Design the outer cover of a bench-top thermal cycler. It slides on from the front, over a finished chassis and lid. Datum: x from the mid-plane, y forward from the rear edge, z up from the bench.

- Lid support: passes through the top, x ±61.7, up to y 162. The cover's top must slide between its shelf (z 120.5) and the deck rim above (z 124.3).
- Chassis rear face: x ±85.3 at z 42, ±82.2 at z 102, ±72 at z 120.
- Base: a ledge with its top at z 42, reaching x ±86.9 at y 70. M3 threads face outward at y 36 and 142, z 47.5.
- Keypad: 135 x 122.5 x 1.82 mm, sloping 37° from y 200, z 124. Its M3 studs are at x ±55, 25 and 90 mm down the slope. Boards up to 112 mm wide hang behind it and go in from above.

Users may lift all 5 kg (49 N) by this cover. Spills and 70% ethanol must run off. Yearly need: 1,500.

Because lid and chassis are already in place, the top opening is a slot, 124 mm wide and open to the rear. It clears the lid support by 0.3 mm a side. Its 3 mm edges run in the 3.8 mm space between shelf and deck rim.

The part is injection moulded in PC-ABS V0, with 3 mm walls and 3° of draft on the sides. The keypad lies flush in a recess 1.82 mm deep, on a 2.5 mm seat. An opening in the seat, up to 116 mm wide, passes the boards. The recess walls rise vertically rather than square to the slope, so the mould opens straight.

The side edges hang at z 40, 2 mm below the top of the base's ledge, so a spill drips off outside. Four countersunk side holes meet the base's threads; lifting averages 49/4 = 12 N on each. These and the four 3.6 mm stud holes are drilled after moulding, which saves slides in the tool.

CAD program (build123d, mm):

```python
"""Housing."""

from functools import cache
from math import cos, radians, sin, tan
from build123d import *

WALL, THIN = 3, 2.5  # the walls, and the keypad's seat
SIDE_DRAFT = 3
PLAN = [(88.2, -20), (90.3, 70), (86, 200), (69, 306)]  # the bulged side at the lower edge
NOSE_Y, NOSE_R = 310, 12
HEM_Z, CHIN_Z, SHOULDER_Z, TOP_Z = 40, 16, 106.5, 124
CHIN_Y = (242, 264)
RAMP_Y, STEP_IN = (163, 169), 9  # where the shoulders rise, and their width
BAY_X, BAY_Y = 62, 162.3  # half width and front end of the slot for the lid support
SIDE_SCREW_Y, SIDE_SCREW_Z, SIDE_SCREW_X = (36, 142), 47.5, (89.1, 88.3)
SIDE_SCREWS = [Location((m * x, y, SIDE_SCREW_Z), (0, m * 90, 90)) for m in (-1, 1) for x, y in zip(SIDE_SCREW_X, SIDE_SCREW_Y)]
PANEL_Y, SLOPE = 200, 37
PANEL = Plane((0, PANEL_Y, TOP_Z), x_dir=(1, 0, 0), z_dir=(0, sin(radians(SLOPE)), cos(radians(SLOPE))))
OVERLAY = [(67.5, 4), (66, 64), (53, 123.5), (0, 126.5)]
FILM = 0.3
ALU = 1.52
RECESS = FILM + ALU
PANEL_STUDS = [(-55, 25), (55, 25), (-55, 90), (55, 90)]
CUT, KEEP = Mode.SUBTRACT, Mode.INTERSECT


def level(z):
    return Plane.XY.offset(z)


def both_sides(half):
    return [*half, *[(-x, y) for x, y in reversed(half)]]


def raised(face, z0, z1, taper=0):
    """The face drawn from z0 to z1; it narrows on the way by the taper."""
    with BuildPart() as body:
        extrude(Pos(0, 0, z0) * face, abs(z1 - z0), dir=(0, 0, z1 - z0))
    sides = lambda solid: [f for f in solid.faces() if f.bounding_box().size.Z > 0.01]
    neutral = Plane((0, 0, z0), z_dir=(0, 0, z1 - z0))
    return Part([s.draft(sides(s), neutral, taper) for s in body.solids()]) if taper else body.part


def slab(half_x, ys, z0, z1, r=0, taper=0, x=0):
    with BuildSketch() as face:
        with Locations((x, sum(ys) / 2)):
            RectangleRounded(2 * half_x, ys[1] - ys[0], r) if r else Rectangle(2 * half_x, ys[1] - ys[0])
    return raised(face.sketch, z0, z1, taper)


def across(profile, half_x=120, x=0):
    """A side profile (points or a face, in y and z) drawn across the product."""
    with BuildPart() as body:
        with BuildSketch(Plane.YZ.offset(x)):
            outline(profile) if isinstance(profile, list) else add(profile)
        extrude(amount=half_x, both=True)
    return body.part


def outline(points, mode=Mode.ADD):
    turn = sum(a[0] * b[1] - a[1] * b[0] for a, b in zip(points, points[1:] + points[:1]))
    return Polygon(*(points if turn > 0 else points[::-1]), align=None, mode=mode)


def near(shapes, *points):
    """Of these corners or edges, the nearest to each point."""
    return [min(shapes, key=lambda s: s.distance_to(p)) for p in points]


def inset_by(face, inset):
    """The outline moved inward, in true lines and arcs."""
    edges = face.face().outer_wire().offset_2d(-inset, Kind.INTERSECTION).edges() if inset else face.edges()
    with BuildSketch() as smaller:
        with BuildLine():
            for e in edges:
                Line(e @ 0, e @ 1) if e.geom_type == GeomType.LINE else ThreePointArc(e @ 0, e @ 0.5, e @ 1)
        make_face()
    return smaller.sketch


def bowed(side, front, r, rear_r=0):
    """A plan with a straight rear, arcs through the side's three points, and a front that bows to y = front."""
    with BuildSketch() as face:
        with BuildLine():
            mirror(ThreePointArc(*side), Plane.YZ)
            Line(side[0], (-side[0][0], side[0][1]))
            ends = side[2], (-side[2][0], side[2][1])
            Line(*ends) if front == side[2][1] else ThreePointArc(ends[0], (0, front), ends[1])
        make_face()
        fillet(face.vertices().group_by(Axis.Y)[-1], r)
        if rear_r:
            fillet(face.vertices().group_by(Axis.Y)[0], rear_r)
    return face.sketch


@cache
def plan(inset=0):
    with BuildSketch() as face:
        with BuildLine():
            side = ThreePointArc(*PLAN[:3])
            nose = TangentArc(PLAN[2], PLAN[3], tangent=side % 1)
            mirror([side, nose], Plane.YZ)
            ThreePointArc(PLAN[3], (0, NOSE_Y), (-PLAN[3][0], PLAN[3][1]))
            Line(PLAN[0], (-PLAN[0][0], PLAN[0][1]))
        make_face()
        fillet(face.vertices().group_by(Axis.Y)[-1], NOSE_R + WALL)
    return inset_by(face.sketch, inset)


def plan_to(y, inset):
    with BuildSketch() as face:
        add(plan(inset))
        Rectangle(300, 2 * y, mode=KEEP)
    return face.sketch


@cache
def housing_body(inset):
    top, shoulder = TOP_Z - inset, SHOULDER_Z - inset
    brow, fall = PANEL_Y - inset * tan(radians(SLOPE / 2)), tan(radians(SLOPE))
    ramp = [(RAMP_Y[0] + 0.7 * inset, shoulder), (RAMP_Y[1] + 0.7 * inset, top)]
    flare = (HEM_Z - 10) * tan(radians(SIDE_DRAFT))
    with BuildSketch() as side:
        outline([(-30, 0), (-30, shoulder), *ramp, (brow, top), (brow + 130, top - 130 * fall), (brow + 130, 0)])
        for corner, r in zip((*ramp, (brow, top)), (8 + inset, 7 - inset, 10 - inset)):
            fillet(near(side.vertices(), corner), r)
    with BuildPart() as ridge:
        for z in (HEM_Z, top):
            with BuildSketch(level(z)):
                add(plan_to(RAMP_Y[1] + 18, inset + STEP_IN + (z - HEM_Z) * tan(radians(SIDE_DRAFT))))
        loft()
        fillet([e for e in ridge.edges().group_by(Axis.Z)[-1] if abs(e.center().X) > 1], 4 - inset)
    with BuildPart() as body:
        add(raised(plan(inset - flare), 10, 130, SIDE_DRAFT))
        add(across(side.sketch), mode=KEEP)
        fillet([e for e in body.edges() if e.bounding_box().min.Z > 20 and e.center().Y > -8 and abs((e @ 0).X + (e @ 1).X) > 1 or e.center().Y > 300 and e.center().Z > 30 and e.length > 60], 5 - inset)
        add(ridge.part)
        split(bisect_by=Plane((0, 0, HEM_Z), z_dir=(0, 1, -0.01)))
    return body.part


def under_hem(lift=0):
    return across([(-60, -20), (-60, HEM_Z + lift), (CHIN_Y[0], HEM_Z + lift), (CHIN_Y[1], CHIN_Z + lift), (370, CHIN_Z + lift), (370, -20)], 160)


@cache
def overlay_outline(inset=0):
    return inset_by(bowed(OVERLAY[:3], OVERLAY[3][1], 4), inset)


def upright(face, w, height):
    """A face of the panel, w over its surface (negative is under it), drawn straight up so that the mould opens."""
    with BuildPart() as body:
        extrude(PANEL.offset(w) * face, height, dir=(0, 0, 1))
    return body.part


def housing_moulding():
    with BuildSketch() as hatch:
        outline(both_sides([(44, 6), (44, 52), (58, 53), (58, 75), (49.5, 79), (49.5, 121)]))
    with BuildPart() as housing:
        add(housing_body(0))
        add(housing_body(WALL), mode=CUT)
        add(under_hem(), mode=CUT)
        add(slab(BAY_X, (-20, BAY_Y), 110, 130), mode=CUT)
        add(upright(Pos(0, 2.5) * overlay_outline(-2), -RECESS - THIN, 2.5))  # ledge for the key plate
        add(upright(Pos(0, 1.3) * overlay_outline(-0.4), -RECESS, 10), mode=CUT)
        add(upright(Pos(0, 2) * hatch.sketch, -RECESS - THIN - 0.5, 10), mode=CUT)
    return housing.part


with BuildPart() as housing:
    add(housing_moulding())
    with Locations(PANEL.offset(-RECESS)):
        with Locations(*PANEL_STUDS):
            Hole(1.8, 4)
    with Locations(*[place * Pos(0, 0, 1) for place in SIDE_SCREWS]):
        CounterSinkHole(1.7, 4, 5, 90)

result = housing.part
```
